This plate carries a free-standing palletizing robot; 150 a year. Datum: the lifting column's axis, y rearward, mm. Column and rails, 198 × 150, pass through it. Lift frame: eight M12 at x ±143, y −175, −75, 25, 125, bringing 1,650 N m in any direction. Screw bearing: 57 across, at y −135, four M6 on a 70 circle, with a brake below on three M5 (88 circle). Motor cradle: 118 × 100 at y −294, sliding 2 forward to tighten the belt and 10 rearward to free it, M8 at ±79, y −322 and −284. Also M8: buffers (±62, −135), cabinet (±198; −610, −230, 170), electrics (107; −710, −540, −370). M6 screws of a tray below pass at (±143; −125, 75). Earth wire: M6 at (−20, −620). Pallet sensors: M5 at ±290, y 275 and 345. M20 feet: (±315, −732), threaded into blocks that are welded on below. A cross bar with the rear feet joins it at y 600. Pallets leave 1,050 between them.

Nearly everything screws down from above, and belt and column move underneath, so I want no loose nuts below. A 20 mm plate of S235 takes the threads itself: an M12 screw gets 18 mm of thread. With 1,650 N m sideways, the four screws of a row, 286 mm from the other row, pull 1,650 / 0.286 / 4 = 1.4 kN each. Fore and aft it is more: the end screws, 150 mm from the middle of their rows, pull 1,650 × 0.15 / (4 × 0.15² + 4 × 0.05²) = 2.5 kN each. In the worst slanting direction a corner screw gets √(1.4² + 2.5²) = 2.9 kN, which is little beside the 40 kN or so to which an M12 of class 8.8 is tightened.

The outline is laser cut, 710 × 1,380 mm, well inside the pallets' gap. At about 145 kg it also puts weight low down, which helps a machine that stands free.

The column's opening is 204 × 162, which leaves 3 mm beside the rails and 6 mm before and behind the tube. The motor's opening is 130 × 126, so that the cradle can slide its 12 mm and lift out. A 25 mm web stays between the column's opening and the bearing's hole. Four M10 threads near the edges take lashing eyes. The plate is powder coated together with the welded base. The threads are plugged for that, and the top face round the earth thread is masked, so that the earth lug lies on bare steel.

CAD program (OpenSCAD, mm):

```openscad
// Deck.

$fn = 96;

DECK_T = 20;
DECK_W = 710;
DECK_FRONT = -780;
DECK_REAR = 600;
FRONT_FOOT = [315, -732];
LASHING_HOLES = [for (s = [-1, 1], y = [40, -570]) [s * 315, y]];
PALLET_SENSOR = [290, 310];
PALLET_SENSOR_PITCH = 70;
CAB_W = 430;
SKIN = 2;
FLOOR_RAIL = [30, 5];
FLOOR_SCREWS_Y = [-610, -230, 170];
DECK_EARTH = [-20, -620];
GEAR_FOOT = 40;
STAY_T = 12;
GEAR_SCREWS_Y = [-710, -540, -370];
COLUMN = 150;
RAIL_SEAT = 2;
SHIM_T = 1;
RAIL_X = COLUMN / 2 - RAIL_SEAT;
CARRIAGE_H = 45;
SUPPORT_T = 15;
SKIM = 1;
PLATE_X = RAIL_X + CARRIAGE_H + SHIM_T;
SEAT_X = PLATE_X + SKIM - SUPPORT_T;
GEAR_X = SEAT_X + SUPPORT_T + STAY_T;
SEAT_SCREWS = [for (s = [-1, 1], y = [-175, -75, 25, 125]) [s * 143, y]];
GUARD_SCREWS = [for (s = [-1, 1], y = [-125, 75]) [s * 143, y]];
COLUMN_WAY = [204, 162];
SCREW_Y = -135;
BUFFER_X = 62;
END_UNIT_D = 57;
END_UNIT_PCD = 70;
SCREW_BRAKE_PCD = 88;
MOTOR_Y = SCREW_Y - 158.9;
MOTOR_PLATE = [180, 100];
MOTOR_WELL = 108;
HANGER_X = 79;
HANGERS_Y = [-28, 10];
CLEAR_M6 = 6.6;
CLEAR_M20 = 22;

function polar(r, angle) = [r * cos(angle), r * sin(angle)];

function pitch_circle(d, count, at, start = 0) =
    [for (k = [0 : count - 1]) at + polar(d / 2, start + 360 * k / count)];

function either_side(x, y) = [[-x, y], [x, y]];

END_UNIT_SCREWS = pitch_circle(END_UNIT_PCD, 4, [0, SCREW_Y], start = 45);
HANGERS = [for (y = HANGERS_Y) each either_side(HANGER_X, MOTOR_Y + y)];
SCREW_BRAKE_SCREWS = pitch_circle(SCREW_BRAKE_PCD, 3, [0, SCREW_Y], start = 30);
FLOOR_X = CAB_W / 2 - SKIN - FLOOR_RAIL[0] / 2;
FLOOR_SCREWS = [for (y = FLOOR_SCREWS_Y) each either_side(FLOOR_X, y)];
GEAR_SCREWS = [for (y = GEAR_SCREWS_Y) [GEAR_X - GEAR_FOOT + 15, y]];
SENSOR_SCREWS = [for (p = either_side(PALLET_SENSOR[0], PALLET_SENSOR[1]), s = [-1, 1])
    p + [0, s * PALLET_SENSOR_PITCH / 2]];

// A rectangle with round corners.
module rounded(w, h, r) {
    offset(r = r) square([w - 2 * r, h - 2 * r], center = true);
}

module discs(d, points) {
    for (p = points) translate(p) circle(d = d);
}

module blank(r = 12) {
    hull() {
        discs(2 * r, either_side(DECK_W / 2 - r, DECK_FRONT + r));
        translate([-DECK_W / 2, DECK_FRONT + r])
            square([DECK_W, DECK_REAR - DECK_FRONT - r]);
    }
}

// The column hangs through the deck, and the lift's belt runs under it;
// the motor with its pulley lifts out through the front opening.
module deck_outline() {
    difference() {
        blank();
        rounded(COLUMN_WAY[0], COLUMN_WAY[1], 10);
        translate([0, SCREW_Y]) circle(d = END_UNIT_D + 0.6);
        translate([0, MOTOR_Y + 8]) rounded(MOTOR_WELL + 22, MOTOR_PLATE[1] + 26, 4);
        discs(CLEAR_M20, either_side(FRONT_FOOT[0], FRONT_FOOT[1]));
    }
}

module deck_holes() {
    discs(12, SEAT_SCREWS);
    discs(10, LASHING_HOLES);
    discs(8, concat(HANGERS, FLOOR_SCREWS, GEAR_SCREWS, either_side(BUFFER_X, SCREW_Y)));
    discs(6, concat(END_UNIT_SCREWS, [DECK_EARTH]));
    discs(5, concat(SENSOR_SCREWS, SCREW_BRAKE_SCREWS));
    discs(CLEAR_M6, GUARD_SCREWS);
}

linear_extrude(height = DECK_T)
    difference() {
        deck_outline();
        deck_holes();
    }
```
